Design the outer wall and roof of a carrier's left track frame, 150 a year, for mud and stones. Datum: x forward, y outward from the track's middle, z from the floor.

- Inner wall: near face y -54, 12 thick, top z 214; welded to this part. Walls stand 108 apart.
- Roller axles, 16 mm, enter from below at x 310, 58, -260, z 103. Worst load 7.6 kN each on this wall.
- An idler, 214 across and 30 wide, slides between x 467 and 522 at z 150. Its 30 mm washers cross this wall's plane.
- Its slide bar is welded inside at z 188, x 372 to 495.
- A 30 mm guide strip rises through the roof, x -195 to 74.
- Reach M12 socket screws at (x, z) (-171, 122), (-57, 121), (177, 110), (-174, 195), (-28, 195), and 18 mm hexagons at (-108, 190), (22, 190).
- Track horns run below z 68 and above z 232. Sprocket tips reach x -340.

Wall and roof are one piece of 6 mm S235, laser-cut and bent once. The fold stiffens the wall's upper edge, and the only long seam lies on the inner wall's top.

An axle loads its slot with 7,600 / (16 x 6) = 79 MPa, so mild steel will do. The slots are 16.5 wide and open downward, so a complete roller is lifted in.

The wall starts at z 74 and the roof ends at 220, which leaves 6 and 12 mm to the horns. At the front the wall is cut away up to z 168, so the idler's washers can slide. The roof has a 37 wide opening for the wheel and a 30.8 slot that holds the guide strip central.

Holes of 20 pass the 18 mm heads of M12 socket screws; holes of 30 take a socket for the hexagons. Holes close to the bend are drilled after folding. There are also two spare axle slots and a number of smaller holes and windows.

The part in FreeCAD (millimetres):

```python
"""Left shroud."""

import math

import FreeCAD as App
import Part
from FreeCAD import Vector

AXLE_Z = 150
ROLLER_XS, SPARE_SLOT_XS = (310, 58, -260), (132, -81)
TRACK_IN = 112
FRAME_IN, SHROUD_T, SHROUD_R, BACK_T = 54, 6, 8, 12
FRAME_LOW, FRAME_HIGH, FRAME_FRONT = 74, 220, 495
FRAME_CEILING = FRAME_HIGH - SHROUD_T
FRAME_NOTCH = [(410, FRAME_LOW, 4), (410, 147, 8), (428, 168, 8), (FRAME_FRONT, 168, 8)]
FRAME_HEEL, FRAME_SHOULDER = -335, -312
AXLE_SLOT = 16.5
SHROUD_HOLES = [(112, 140, 17), (200, 150, 10), (250, 160, 7), (325, 161, 6), (376, 161, 6), (-226, 150, 17), (-205, 134, 6), (-175, 174, 6), (-232, 178, 6), (106, 178, 6),
                (-266, 143, 6), (143, 152, 6), (167, 133, 7), (167, 90, 6)]
SHROUD_TOP_HOLES = [(-292, 183, 6), (-218, 197, 16)]  # beside the bend
SHROUD_WINDOWS = [(-32, 152, 8, 8), (48, 174, 10, 7), (45, 123, 10, 7), (174, 176, 6, 6), (207, 167, 12, 7), (-121, 158, 14, 22)]  # x, z, length, height
KEY_HOLE = 20  # the frame's screws go straight in through holes of this size
KEY_HOLES, TOP_KEY_HOLES = [(-171, 122), (-57, 121), (177, 110)], [(-174, 195), (-28, 195)]
GUIDE_BOLTS, GUIDE_BOLT_HOLE = [(-108, 190), (22, 190)], 30
GUIDE_REAR = -195
GUIDE_FRONT = 74
GUIDE_T = 30
IDLER_GAP, IDLER_GAP_X = 37, 372
ROLLER_D = 130
ROLLER_Z = AXLE_Z - TRACK_IN + ROLLER_D / 2


def outline(points, y):
    """A polygon of (x, z) or (x, z, corner radius), upright at y."""
    corners = [Vector(p[0], y, p[1]) for p in points]
    bends = []
    for i, p in enumerate(points):
        corner = corners[i]
        if len(p) < 3:
            bends.append((corner,))
            continue
        radius = p[2]
        before = (corners[i - 1] - corner).normalize()
        after = (corners[(i + 1) % len(corners)] - corner).normalize()
        half = before.getAngle(after) / 2
        setback = radius / math.tan(half)
        middle = corner + (before + after).normalize() * (radius / math.sin(half) - radius)
        bends.append((corner + before * setback, middle, corner + after * setback))
    edges = []
    for i, bend in enumerate(bends):
        edges.append(Part.LineSegment(bends[i - 1][-1], bend[0]).toShape())
        if len(bend) == 3:
            edges.append(Part.Arc(*bend).toShape())
    return Part.Face(Part.Wire(edges))


def axle_slots(xs, z, depth):
    """Slots open downward, into which axles are lifted."""
    r = AXLE_SLOT / 2
    top = z - (AXLE_SLOT - 16) / 2
    slots = []
    for x in xs:
        arc = Part.Arc(Vector(x - r, 0, top), Vector(x, 0, top + r), Vector(x + r, 0, top)).toShape()
        sides = Part.makePolygon([Vector(x + r, 0, top), Vector(x + r, 0, top - 50), Vector(x - r, 0, top - 50), Vector(x - r, 0, top)])
        slots.append(Part.Face(Part.Wire([arc] + sides.Edges)).extrude(Vector(0, depth, 0)))
    return slots


def shroud():
    """Outer wall and roof of the left frame; y = 0 is the middle of the track."""
    out, eaves = FRAME_IN + SHROUD_T, FRAME_CEILING - SHROUD_R
    near, far = FRAME_IN - SHROUD_R, -FRAME_IN - BACK_T / 2

    side = [(FRAME_HEEL, FRAME_LOW), *FRAME_NOTCH, (FRAME_FRONT, eaves), (FRAME_SHOULDER, eaves)]
    wall = outline(side, out).extrude(Vector(0, -SHROUD_T, 0))

    # the bend and the roof beyond it, as one section along x
    def at(y, z):
        return Vector(FRAME_SHOULDER, y, z)

    outer, inner = (SHROUD_R + SHROUD_T) * math.sqrt(0.5), SHROUD_R * math.sqrt(0.5)
    outer_bend = Part.Arc(at(out, eaves), at(near + outer, eaves + outer), at(near, FRAME_HIGH)).toShape()
    flat = Part.makePolygon([at(near, FRAME_HIGH), at(far, FRAME_HIGH), at(far, FRAME_CEILING), at(near, FRAME_CEILING)])
    inner_bend = Part.Arc(at(near, FRAME_CEILING), at(near + inner, eaves + inner), at(FRAME_IN, eaves)).toShape()
    foot = Part.LineSegment(at(FRAME_IN, eaves), at(out, eaves)).toShape()
    section = Part.Face(Part.Wire([outer_bend] + flat.Edges + [inner_bend, foot]))
    roof = section.extrude(Vector(FRAME_FRONT - FRAME_SHOULDER, 0, 0))

    part = wall.fuse(roof).removeSplitter()

    cuts = []
    for x, z, d in SHROUD_HOLES + SHROUD_TOP_HOLES + [(*p, KEY_HOLE) for p in KEY_HOLES + TOP_KEY_HOLES] + [(*p, GUIDE_BOLT_HOLE) for p in GUIDE_BOLTS]:
        cuts.append(Part.makeCylinder(d / 2, out, Vector(x, 0, z), Vector(0, 1, 0)))
    for x, z, length, height in SHROUD_WINDOWS:
        cuts.append(Part.makeBox(length, out, height, Vector(x - length / 2, 0, z - height / 2)))
    cuts += axle_slots(ROLLER_XS + SPARE_SLOT_XS, ROLLER_Z, out)

    # the idler stands through the roof
    idler = Part.makeBox(2 * (FRAME_FRONT - IDLER_GAP_X), IDLER_GAP, SHROUD_T, Vector(IDLER_GAP_X, -IDLER_GAP / 2, FRAME_CEILING))
    cuts.append(idler.makeFillet(6, [e for e in idler.Edges if e.BoundBox.ZLength > SHROUD_T / 2]))
    # and so does the guide
    length, width = GUIDE_FRONT - GUIDE_REAR + 3, GUIDE_T + 0.8
    cuts.append(Part.makeBox(length, width, SHROUD_T, Vector((GUIDE_REAR + GUIDE_FRONT - length) / 2, -width / 2, FRAME_CEILING)))

    return part.cut(cuts).removeSplitter()


result = shroud()
Part.show(result)
```
